- The body of a belt-driven slide that guides one side of a printer's gantry over 1700 mm. It lies along a frame beam.
- Datums: the slide's middle plane, and the beam's top.
- Two hardened rods of 6 mm run along it, 17 mm to either side, at a height of 32 mm. Grooved rollers press on them from outside and must not touch the body.
- A 15 mm belt runs back through it at a height of 15 to 19 mm, teeth included. Its upper run is clamped to the carriage, and the clamp passes at 38 mm.
- The carriage is 80 mm long and stops on 10 mm buffers at both ends.
- End housings have 5.5 mm holes 12 mm to either side, at a height of 5 mm. Tie plates grip one side at 15 mm, in four places.
- Load: about 140 N down, 94 N along.
- 80 a year. The gantry's own beam, 1100 mm long, can use the same section.

Rod seats, belt tunnel, slots and screw ports all run the full length, so one extruded section does the work of several machined parts. It needs a die of its own, but three slides in every machine share it.

- **Rod seats:** they wrap a little past half of each rod, and their lips are rolled onto it. The rods take the rollers' pressure, which would wear bare aluminium.
- **Neck:** above 26.5 mm the body is only 36 mm wide, so the rods stand out 2 mm and the rollers touch nothing else.
- **Tunnel:** 24 mm wide round the returning belt. Inside, the belt is guarded and needs no height of its own. Lower down it narrows to 15 mm and leaves metal for the ports.
- **Ports:** tapped M5, 14 mm deep, for the end housings.
- **Side slots:** 6 mm, at a height of 15 mm, so a tie plate can go anywhere.

The length is 1700 + 80 + 2 x 10 = 1800 mm. It is 6063, sawn, tapped and anodised.

The model, in CadQuery:

```python
"""X slide profile, drawn standing on one end.

x runs across from the slide's middle plane, y up from the beam's top, and z along the slide.
In the sizes' names, Y means across and Z means up, as the slide lies in the printer.
"""

import cadquery as cq

# slot B6
MOUTH, LIP, WIDE, KNEE, FLOOR, CORE = 6.2, 1.5, 11, 3.2, 5.5, 4.2
BOTH = (-1, 1)
SLIDE_WIDE, SLIDE_HIGH, SLIDE_SLOT_Z = 40, 37, 15
ROD, ROD_Y, ROD_Z, ROD_PRESS = 6, 17, 32, 0.03  # the profile's lips are rolled onto the rods
SLIDE_PORTS = [(-12, 5), (12, 5)]
CARRIAGE_LONG = 80
BUFFER = 10
X_TRAVEL = 1700
X_SLIDE = X_TRAVEL + CARRIAGE_LONG + 2 * BUFFER


def both_halves(half):
    """Corners (u, v) of the right half, closed with their mirror image."""
    return half + [(-u, v) for u, v in half[::-1]]


def slot_corners():
    """A T-slot as (across, depth under the face)."""
    return both_halves([(MOUTH / 2, -1), (MOUTH / 2, LIP), (WIDE / 2, LIP), (WIDE / 2, KNEE), (WIDE / 2 - FLOOR + KNEE, FLOOR)])


length = X_SLIDE

# Two seats for the rods, a tunnel for the belt's return, a slot B6 in each side and two screw ports.
edge = ROD_Y + 1
shoulder = 24.5
half = [(SLIDE_WIDE / 2, 0), (SLIDE_WIDE / 2, shoulder), (edge, 26.5), (edge, SLIDE_HIGH)]
bar = (
    cq.Workplane("XY")
    .polyline(both_halves(half)).close()
    .extrude(length)
    .edges("|Z and (<Y or >Y)").fillet(1)
    .edges("|Z").filter(lambda e: abs(e.Center().y - shoulder) < 1e-4).fillet(0.5)
)

tunnel = (
    cq.Workplane("XY")
    .polyline(both_halves([(7.5, 2.5), (7.5, 8), (12, 11), (12, 34.5)])).close()
    .extrude(length)
    .edges("|Z").fillet(1)
)
bar = bar.cut(tunnel)

for s in BOTH:
    slot = [(s * (SLIDE_WIDE / 2 - d), SLIDE_SLOT_Z + a) for a, d in slot_corners()]
    bar = bar.cut(cq.Workplane("XY").polyline(slot).close().extrude(length))

rods = cq.Workplane("XY").pushPoints([(-ROD_Y, ROD_Z), (ROD_Y, ROD_Z)]).circle((ROD - ROD_PRESS) / 2).extrude(length)
ports = cq.Workplane("XY").pushPoints(SLIDE_PORTS).circle(CORE / 2).extrude(length)
bar = bar.cut(rods).cut(ports)

for z in (0, length - 14):
    bar = bar.cut(cq.Workplane("XY", origin=(0, 0, z)).pushPoints(SLIDE_PORTS).circle(5 / 2).extrude(14))

result = bar
```
